The lid seals a six-cell battery of 113 x 70 x 85 mm against acid and 41 kPa and bears a 150 N strap; 300,000 a year. From the case's base centre, terminals toward -y: the case rim is 110.2 x 67 mm, z = 62.5 to 70.5, with 1.2 mm partitions at 17.9 mm pitch, crossed by links 12.1 x 7.4 mm, tops at z = 76.1, at y = 7 and -7 in turn from the left. Posts 5 mm across with O-rings 5 x 1.5 rise at (±45.5, -6); terminals 12.6 x 12.4 mm stand at (±45.5, -24.4), the positive one at right, their 10.4 mm wide tails, underside z = 69, reaching y = -0.8, with bushes 10.3 mm across round the posts up to z = 78. Six rubber caps (bore 7.5, 1.5 mm above the neck), a vent plug 6 x 4 mm, and a flush cover 1.5 mm thick (x ±52.3, y -11.3 to 30.4, ears beyond x ±39.3 to y -12.8 with aprons down to z = 73.5, outlet at right, y 9.5) complete it.

So many seats in one piece mean injection moulding, in ABS to match the glued case. Everything opens straight up or down, so no side cores are needed.

Below, grooves 7.5 mm deep take rim and partitions with 0.2 mm of epoxy a side. Five pockets, 14 x 9.4 mm with roofs at z = 77, let resin surround the links.

At each terminal, two rests carry the tail at z = 69 with 1 mm for resin under and beside it. A 7.4 mm bore squeezes the O-ring, and a 7 mm funnel below guides the post in.

Above, six necks 8 mm across end at z = 81.3, so the caps have 0.7 mm to lift before they meet the cover. Slots in the necks let gas reach the caps' skirts. Baffles with staggered gaps lead it to the plug's socket, 3.6 mm deep, so that the cover squeezes the 4 mm plug.

The front block is cored out to save plastic, but two webs remain nearly 4 mm thick and may sink.

The part in CadQuery (millimetres):

```python
"""Lid."""

import cadquery as cq
from math import radians, tan

LENGTH, WIDTH, HEIGHT = 113, 70, 85  # fits a DIN 50314 tray
WALL, ROOT_R, DRAFT, PLAY = 2, 0.5, 1, 0.1
FIT = 0.2  # a side, between the large mouldings
CELLS, PITCH, PARTITION = 6, 17.9, 1.2
RIM_Z = 70.5
DEEP_DRAFT = 0.5
LEAD_IN = 0.3  # on rim, partitions and the mouths of the lid's grooves
CELL_L, CELL_W, CELL_R = PITCH - PARTITION, 63, 1.5  # at the rim
CASE_L, CASE_W = CELLS * PITCH - PARTITION + 2 * WALL, CELL_W + 2 * WALL
CELL_X = [(i - (CELLS - 1) / 2) * PITCH for i in range(CELLS)]
PARTITION_X = [x + PITCH / 2 for x in CELL_X[:-1]]
ROW_Y = 7
POS_Y = [ROW_Y * (-1) ** i for i in range(CELLS)]  # every second stack is turned round
LINKS = list(zip(PARTITION_X, POS_Y))
POCKET_L, POCKET_W, POCKET_TOP = 14, 9.4, 77  # resin pocket round a link
POST_Y = -6
GLAND_D = 7.4
GLAND_Z = 64.3
GLAND_H = 1.9
POST_HOLE, POST_MOUTH = 5.4, 7  # the mouth catches a post that is 2 off; the hole centres it in its O-ring
CUP_D = 11  # leads the O-ring in; resin then pots 2.8 of the post above it
SKIRT_Z, BEVEL_Z, SHELF_Z = 63, 71, 73  # the shelf clears a lug 10 across on a terminal's front
LIP_T = 1  # walls of the epoxy grooves, level with those of the link pockets
LID_R, SHELF_R, BEVEL, EDGE_R = 2.5, 1, 2.5, 0.7
DECK_X, DECK_BACK, DECK_FRONT = 54.6, 33, -13
BLOCK_LEFT, BLOCK_RIGHT, BLOCK_FRONT = -11.8, 34.2, -32.8
KERB_LEFT, KERB_Y, KERB_W = -26.5, -31.1, 2.5
KERB_H = 2
PLUS_X, MINUS_X, SIGN_D, SIGN_L, SIGN_W, SIGN_DEPTH = 24.4, -30.2, 8.4, 6.2, 1.6, 0.6
NECK_Y, NECK_D, NECK_BORE, NECK_TOP, NECK_SLOT = 20, 8, 5, 81.3, 1.2
BAFFLE_T, GALLERY_Y, GAS_Y, GAS_W, GAS_H = 1.2, 1.5, 26, 4, 3
LEDGE = 1  # under the cover's edge, all round the gas gallery
ARRESTER_X, ARRESTER_D, ARRESTER_H = 47.7, 6, 4  # all gas leaves through it; it stops flame and wash water
SOCKET_D, SOCKET_BORE = 8.8, 5  # round and under the flame arrester
ARRESTER_CRUSH = 0.4  # the cover presses the plug so far onto its narrow seat, and no slit stays above it
COVER_X, COVER_BACK, COVER_FRONT, EAR_X, EAR_FRONT = 52.3, 30.4, -11.3, 39.3, -12.8
VENT_Y = 9.5
VENT_W = 3
COVER_T = 1.5
SEAT_Z = HEIGHT - COVER_T
TERMINAL_X = 45.5
TERMINAL_Y = -24.4
TAIL_Z = 69
TAIL_W = 10.4
BUSH_Y = POST_Y - TERMINAL_Y  # post and bush are fused at their tops, 9 and more above the O-ring
TAIL_FRONT, TAIL_BACK = -4.5, BUSH_Y + TAIL_W / 2  # from the terminal's middle
TAIL_L, TAIL_Y = TAIL_BACK - TAIL_FRONT, (TAIL_BACK + TAIL_FRONT) / 2
BASIN_L, BASIN_FRONT, BASIN_BACK = 14.4, -7, 11  # from the terminal's middle
BASIN_H, WELL_GAP, REST_L, REST_PITCH = 1.3, 1, 14, 8  # the tail lies on two rests, and resin runs round and under it
WELL_Z = TAIL_Z - WELL_GAP


def rounded(length, width, radius):
    """A rectangle with round corners."""
    return cq.Sketch().rect(length, width).vertices().fillet(radius).reset()


def block(length, width, radius, z0, z1, x=0, y=0, taper=DRAFT, tip=0):
    """A block with round corners, of this size at z0, that narrows toward z1 and may be rounded there."""
    part = cq.Workplane("XY").placeSketch(rounded(length, width, radius)).extrude(abs(z1 - z0), taper=taper)
    if tip:
        part = part.faces(">Z").edges().fillet(tip)
    if z1 < z0:
        part = part.rotate((0, 0, 0), (1, 0, 0), 180)
    return part.translate((x, y, z0))


def pin(d, z0, z1, x=0, y=0, taper=DRAFT):
    """A round pin, d across at z0, that narrows toward z1."""
    height = abs(z1 - z0)
    cone = cq.Solid.makeCone(d / 2, d / 2 - height * tan(radians(taper)), height,
                             cq.Vector(x, y, z0), cq.Vector(0, 0, 1 if z1 > z0 else -1))
    return cq.Workplane(obj=cone)


def copies(tool, points):
    """The same tool at each of these points."""
    return cq.Workplane("XY").pushPoints(points).eachpoint(lambda loc: tool.val().moved(loc))


def cover_outline(play=0, ears=0):
    x, back, front, ear_x, ear_y = COVER_X + play, COVER_BACK + play, COVER_FRONT - play, EAR_X - play, EAR_FRONT - ears
    return (
        cq.Sketch()
        .polygon([(x, ear_y), (x, back), (-x, back), (-x, ear_y), (-ear_x, ear_y), (-ear_x, front), (ear_x, front),
                  (ear_x, ear_y), (x, ear_y)])
        .vertices(">Y").fillet(1 + play).reset()
    )


def well():
    """The room for a terminal and its resin: a shallow basin, a socket with two rests for the tail, and a cup round the post."""
    rest = block(BAFFLE_T, REST_L, 0.4, WELL_Z, TAIL_Z, y=TAIL_FRONT + REST_L / 2)
    return (
        block(TAIL_W + 2 * WELL_GAP, TAIL_L + 2 * WELL_GAP, 2, SHELF_Z, WELL_Z, y=TAIL_Y)
        .union(block(BASIN_L, BASIN_BACK - BASIN_FRONT, 2, SHELF_Z, SHELF_Z - BASIN_H, y=(BASIN_BACK + BASIN_FRONT) / 2))
        .union(pin(CUP_D, WELL_Z, GLAND_Z + GLAND_H, y=BUSH_Y, taper=45))
        .cut(copies(rest, [(-REST_PITCH / 2, 0), (REST_PITCH / 2, 0)]))
    )


def post_hole():
    return pin(POST_HOLE, SKIRT_Z, GLAND_Z, y=BUSH_Y).union(pin(POST_MOUTH, SKIRT_Z, GLAND_Z, y=BUSH_Y, taper=45))


def link_pocket():
    return block(POCKET_L, POCKET_W, 1, SKIRT_Z, POCKET_TOP, taper=DEEP_DRAFT, tip=ROOT_R)


def lid_underside():
    """The room under the lid: epoxy grooves, link pockets and each cell's gas space."""
    roof_z = SHELF_Z - WALL
    room_l, room_w = CELL_L - 2 * (FIT + LIP_T), CELL_W - 2 * (FIT + LIP_T)
    core_front, core_back = -room_w / 2, DECK_FRONT - FIT
    cells = [(x, 0) for x in CELL_X]

    rooms = copies(block(room_l, room_w, 0.8, SKIRT_Z, roof_z, taper=DEEP_DRAFT), cells)
    for x in CELL_X:  # the front block is cored out cell by cell
        left, right = max(x - room_l / 2, BLOCK_LEFT + WALL), min(x + room_l / 2, BLOCK_RIGHT - WALL)
        if left < right:
            rooms = rooms.union(block(right - left, core_back - core_front, 0.8, SKIRT_Z, HEIGHT - WALL,
                                      (left + right) / 2, (core_back + core_front) / 2, taper=DEEP_DRAFT, tip=ROOT_R))
    # floors of the wells, lower round the posts
    front, back = -CELL_W / 2, TERMINAL_Y + TAIL_BACK + WELL_GAP + BAFFLE_T
    floor = block(PITCH, back - front, 0.5, roof_z, WELL_Z - WALL, y=(back + front) / 2)
    rooms = rooms.cut(copies(floor, [(CELL_X[0], 0), (CELL_X[-1], 0)]))
    cup = pin(CUP_D, WELL_Z - WALL, SKIRT_Z, y=POST_Y, taper=15)
    rooms = rooms.cut(copies(cup, [(-TERMINAL_X, 0), (TERMINAL_X, 0)]))
    rooms = rooms.cut(copies(block(POCKET_L + 2 * BAFFLE_T, POCKET_W + 2 * BAFFLE_T, 2, roof_z, SKIRT_Z), LINKS))

    mouth = FIT + LEAD_IN
    # a lip with a rounded edge enters each cell
    lip = block(CELL_L - 2 * FIT, CELL_W - 2 * FIT, CELL_R, RIM_Z, SKIRT_Z, taper=DEEP_DRAFT, tip=LEAD_IN + PLAY)
    return (
        block(CASE_L + 2 * FIT, CASE_W + 2 * FIT, CELL_R + WALL + FIT, SKIRT_Z, RIM_Z, taper=DEEP_DRAFT)
        .union(block(CASE_L + 2 * mouth, CASE_W + 2 * mouth, CELL_R + WALL + mouth, SKIRT_Z, SKIRT_Z + LIP_T, taper=30))
        .cut(copies(lip, cells))
        .union(rooms)
        .union(copies(link_pocket(), LINKS))
    )


def gallery():
    """The cover's recess and the rooms under it: a chamber for each valve, and a bay over each post."""
    front, back = COVER_FRONT + LEDGE, COVER_BACK - LEDGE
    bay_front = DECK_FRONT - WALL
    bay_x = (COVER_X + EAR_X) / 2
    necks = [(x, NECK_Y) for x in CELL_X]

    part = block(2 * (COVER_X - LEDGE), back - front, 1, SEAT_Z, SHELF_Z, y=(back + front) / 2, taper=DEEP_DRAFT)
    bay = block(COVER_X - EAR_X + 2 * FIT, GALLERY_Y - bay_front, 0.3, HEIGHT, SHELF_Z, y=(GALLERY_Y + bay_front) / 2,
                taper=DEEP_DRAFT)
    part = part.union(copies(bay, [(-bay_x, 0), (bay_x, 0)]))
    part = part.cut(block(2 * DECK_X, BAFFLE_T, 0.3, SHELF_Z, SEAT_Z, y=GALLERY_Y, taper=DEEP_DRAFT))
    for i, x in enumerate(PARTITION_X):  # baffles with staggered gaps for the gas
        part = part.cut(block(BAFFLE_T, WIDTH, 0.3, SHELF_Z, SEAT_Z, x, taper=DEEP_DRAFT))
        part = part.union(block(GAS_W, GAS_W, 0.3, SEAT_Z, SEAT_Z - GAS_H, x, VENT_Y if i % 2 else GAS_Y))
    # hoods over the link pockets
    hood = block(POCKET_L + 2 * BAFFLE_T, POCKET_W + 2 * BAFFLE_T, 2, SHELF_Z, POCKET_TOP + BAFFLE_T)
    part = part.cut(copies(hood, LINKS))
    neck = pin(NECK_D, SHELF_Z, NECK_TOP, taper=DEEP_DRAFT).faces(">Z").edges().chamfer(0.4)
    part = part.cut(copies(neck, necks))
    # slots let the gas reach the cap's skirt
    part = part.union(copies(block(NECK_D + WALL, NECK_SLOT, 0.3, SEAT_Z, NECK_TOP - NECK_SLOT), necks))
    # the flame arrester's socket bars the channel to the notch
    part = (
        part.cut(pin(SOCKET_D, SHELF_Z, SEAT_Z, ARRESTER_X, VENT_Y, taper=DEEP_DRAFT))
        .union(pin(ARRESTER_D - PLAY, SEAT_Z, SEAT_Z - ARRESTER_H + ARRESTER_CRUSH, ARRESTER_X, VENT_Y, taper=DEEP_DRAFT))
        .union(pin(SOCKET_BORE, SEAT_Z, SHELF_Z, ARRESTER_X, VENT_Y, taper=DEEP_DRAFT))
        .union(block(2 * (COVER_X - ARRESTER_X), VENT_W, 0.2, SEAT_Z, SEAT_Z - GAS_H, ARRESTER_X, VENT_Y))
    )
    inset = COVER_T * tan(radians(DEEP_DRAFT))
    recess = (
        cq.Workplane("XY", origin=(0, 0, HEIGHT))
        .placeSketch(cover_outline(FIT, WALL),
                     cover_outline(FIT - inset, WALL - inset).moved(cq.Location(cq.Vector(0, 0, -COVER_T))))
        .loft(ruled=True)
    )
    return part.union(recess)


kerb = (
    cq.Workplane("XY", origin=((KERB_LEFT + BLOCK_LEFT + KERB_W) / 2, KERB_Y, SHELF_Z))
    .slot2D(BLOCK_LEFT + KERB_W - KERB_LEFT, KERB_W)
    .extrude(KERB_H, taper=DRAFT)
    .faces(">Z").edges().fillet(EDGE_R)
)

# rear deck and front block
deck = (
    cq.Sketch()
    .polygon([(DECK_X, DECK_FRONT), (DECK_X, DECK_BACK), (-DECK_X, DECK_BACK), (-DECK_X, DECK_FRONT),
              (BLOCK_LEFT, DECK_FRONT), (BLOCK_LEFT, BLOCK_FRONT), (BLOCK_RIGHT, BLOCK_FRONT), (BLOCK_RIGHT, DECK_FRONT),
              (DECK_X, DECK_FRONT)])
    .vertices("not (>Y or <Y)").fillet(1.6).reset()
    .vertices(">Y or <Y").fillet(LID_R).reset()
)
part = (
    cq.Workplane("XY", origin=(0, 0, BEVEL_Z))
    .placeSketch(deck)
    .extrude(HEIGHT - BEVEL_Z, taper=DRAFT)
    .faces(">Z").edges().fillet(EDGE_R)
)

skirt = block(LENGTH, WIDTH, LID_R, SKIRT_Z, BEVEL_Z, taper=DEEP_DRAFT)
skirt_inset = (BEVEL_Z - SKIRT_Z) * tan(radians(DEEP_DRAFT))
shelf = rounded(LENGTH - 2 * BEVEL, WIDTH - 2 * BEVEL, SHELF_R)
bevel = (
    cq.Workplane("XY", origin=(0, 0, BEVEL_Z))
    .placeSketch(rounded(LENGTH - 2 * skirt_inset, WIDTH - 2 * skirt_inset, LID_R - skirt_inset),
                 shelf.moved(cq.Location(cq.Vector(0, 0, SHELF_Z - BEVEL_Z))))
    .loft(ruled=True)
)
part = part.union(skirt).union(bevel).union(kerb)
part = part.cut(gallery()).cut(lid_underside())

for z in (RIM_Z, SEAT_Z):
    part = part.cut(copies(pin(NECK_BORE, z, NECK_TOP - NECK_SLOT), [(x, NECK_Y) for x in CELL_X]))

terminals = [(-TERMINAL_X, TERMINAL_Y), (TERMINAL_X, TERMINAL_Y)]
part = part.cut(copies(well(), terminals))
part = part.cut(copies(pin(GLAND_D, GLAND_Z + GLAND_H, GLAND_Z, y=BUSH_Y, taper=DEEP_DRAFT), terminals))
part = part.cut(copies(post_hole(), terminals))

for x, z, bars in ((PLUS_X, HEIGHT, (0, 90)), (MINUS_X, SHELF_Z, (0,))):  # polarity signs stand in sunk discs
    part = part.cut(pin(SIGN_D, z, z - SIGN_DEPTH, x, TERMINAL_Y, taper=20))
    for angle in bars:
        bar = block(SIGN_L, SIGN_W, 0.4, -SIGN_DEPTH, 0, taper=20)
        part = part.union(bar.rotate((0, 0, 0), (0, 0, 1), angle).translate((x, TERMINAL_Y, z)))

result = part
```
